- The nest that holds a microplate over a moving ultrasound nose. A hand or robot lays the plate in from above.
- Datum: nest middle, on the floor that the plate stands on; y points back.
- Plate: 127.76 x 85.48 mm, flange 2.41 mm high, bearing on its outer 2.9 mm. 384 wells, the outer ones at x ±51.75, y ±33.75.
- A sprung arm lies behind the nest and pushes the rear left corner with 6 N, toward front and right. Its pivot, at x 60, y 58, is a shoulder screw with 4 mm of M3 thread.
- From below, the nose rises to z 2. It is 9 mm across down to z -4, then widens. A wiper blade 114 mm wide also reaches the plate.
- Carrier below: window x ±66, y -46 to 50; M3 threads at x ±71, y ±20.
- Load: a 100 N hand on the plate. Wiped with 70% ethanol.
- 150 a year.

Everything that locates the plate is cut in one set-up, so floor and posts are true to each other. The material is 6061-T6, which wiping with ethanol does not harm.

- **Nest:** eight posts bound 128.4 x 86.2 mm, which gives the plate 0.64 and 0.72 mm of play. The arm takes this up against the front and right posts.
- **Posts:** 6 mm high, with a 1.5 mm lead-in at 45° to guide a plate laid slightly off. The corners stay open for the arm, the long sides for fingers.
- **Window:** 121 x 81 mm. It passes the wiper blade, and clears the nose by 1.9 mm under the front row of wells.
- **Thickness:** 4 mm holds the pivot's thread. Below that the nose widens and would soon use up the 1.9 mm.
- **Strength:** if the front strip, the narrower one, carried half the hand's load alone across the carrier's window, 50 N x 132 mm / 8 / 25 mm³ = 33 MPa.

The part in FreeCAD (millimetres):

```python
"""Source insert."""

import FreeCAD as App
import Part
from FreeCAD import Vector

NEST = (128.4, 86.2)
POST_H = 6
POST_T = 5
LEAD_IN = 1.5
INSERT_T = 4
INSERT_SCREWS = [(x, y) for x in (-71, 71) for y in (-20, 20)]
ARM_PIVOT = (60, 58)
CLEAR = {3: 3.4, 4: 4.5, 5: 5.5}


def four(a, b):
    return [(i * a, j * b) for i in (-1, 1) for j in (-1, 1)]


def block(x, y, z):
    size = [abs(b - a) for a, b in (x, y, z)]
    return Part.makeBox(*size, Vector(min(x), min(y), min(z)))


def drill(spots, d, depth):
    return [Part.makeCylinder(d / 2, depth, Vector(x, y, -depth)) for x, y in spots]


def slab(size, radius, z, at=(0, 0)):
    """A rounded rectangle between two heights."""
    x, y = at[0] - size[0] / 2, at[1] - size[1] / 2
    box = block((x, x + size[0]), (y, y + size[1]), z)
    corners = [e for e in box.Edges if e.BoundBox.ZLength > 1]
    return box.makeFillet(radius, corners)


def rectangle(length, width, z):
    return Part.makePlane(length, width, Vector(-length / 2, -width / 2, z)).OuterWire


def nest_posts():
    """Eight posts with lead-ins round an SBS nest; corners and long sides stay open."""
    x, y = NEST[0] / 2, NEST[1] / 2
    posts = []
    for i, j in four(1, 1):
        posts.append(block((i * x, i * (x + POST_T)), (j * 23, j * 33), (0, POST_H)))
        posts.append(block((i * 47, i * 58), (j * y, j * (y + POST_T)), (0, POST_H)))
    low = rectangle(*NEST, POST_H - LEAD_IN)
    high = rectangle(NEST[0] + 2 * LEAD_IN, NEST[1] + 2 * LEAD_IN, POST_H)
    lead_in = Part.makeLoft([low, high], True)
    return [post.cut(lead_in) for post in posts]


body = slab((150, 114), 4, (-INSERT_T, 0), (0, 7))
body = body.multiFuse(nest_posts())
body = body.cut(slab((121, 81), 3.2, (-INSERT_T, 0)))
holes = drill(INSERT_SCREWS, CLEAR[3], INSERT_T)
holes += drill([ARM_PIVOT], 3, INSERT_T)
body = body.cut(Part.makeCompound(holes))

result = body.removeSplitter()
Part.show(result)
```
